- Joins a short bearing-mounted shaft to a long tube shaft in a robot's forearm, and lets them slide endways by 1 mm either way.
- Datum: the short shaft's end face.
- Short shaft: 20 mm, with a 6 mm wide key from 4 to 24 mm behind its end, standing 2.5 mm proud. A housing wall lies 30 mm behind the end.
- Tube: 20 mm outside, beginning 1 mm ahead of the end face, with a 6 mm cross hole 15 mm from its own end for a spring pin.
- A second, equal drive runs parallel, 54 mm away.
- 15 N m peak, reversing, at up to 3,600 rpm.
- At the wrist end the joint is closed blind, by pushing the wrist on.
- 1,200 a year.

One end has to be fast and the other has to slide, so I pin the tube and key the short shaft. A plain sleeve does both, and a blind joint then only has to find the key.

It is 56 mm long. 30 mm hold the tube, with the pin in the middle of them; 25 mm lie over the short shaft and its whole key. That leaves 5 mm to the housing wall. The 20.03 mm bore slides on the shaft and keeps the tube central.

At 15 N m the key carries 1,500 N, a modest pressure for C45. With 34 mm outside there are 7 mm of wall, and still 4.2 mm over the keyway. The pin's hole is at right angles to the keyway, so the two don't weaken the same side. The sleeve is turned and bored from bar, the keyway is broached from end to end, and the cross hole is drilled in a jig.

The part in CadQuery (millimetres):

```python
"""Coupling. z = 0 is its end by the housing wall, 25 mm behind the short shaft's end face; z runs towards the tube."""

import cadquery as cq

LEAD = 0.5
JOURNAL = 0.01
SHAFT_D = 20
JOURNAL_D = SHAFT_D + JOURNAL
COUPLING_LONG = 56
COUPLING_D = 34

KEYS = {15: (5, 5, 3, 2.3), 20: (6, 6, 3.5, 2.8), 35: (10, 8, 5, 3.3)}  # DIN 6885 by shaft: width, height, depth in the shaft and in the hub


def keyway(shaft, z0, z1):
    """The body that a hub's keyway takes away."""
    return cq.Workplane("XY", origin=(0, 0, z0)).box(
        shaft / 2 + KEYS[shaft][3], KEYS[shaft][0], z1 - z0, centered=(False, True, False)
    )


PIN_D, PIN_IN = 6, 15

spring_pin = (
    cq.Workplane("XZ", origin=(0, 0, COUPLING_LONG - PIN_IN))
    .circle(PIN_D / 2)
    .extrude(COUPLING_D, both=True)
)

coupling = (
    cq.Workplane("XY")
    .circle(COUPLING_D / 2)
    .circle((JOURNAL_D + 0.02) / 2)
    .extrude(COUPLING_LONG)
    .faces("|Z")
    .edges()
    .chamfer(LEAD)
    .cut(keyway(SHAFT_D, 0, COUPLING_LONG))
    .cut(spring_pin)
)

result = coupling
```
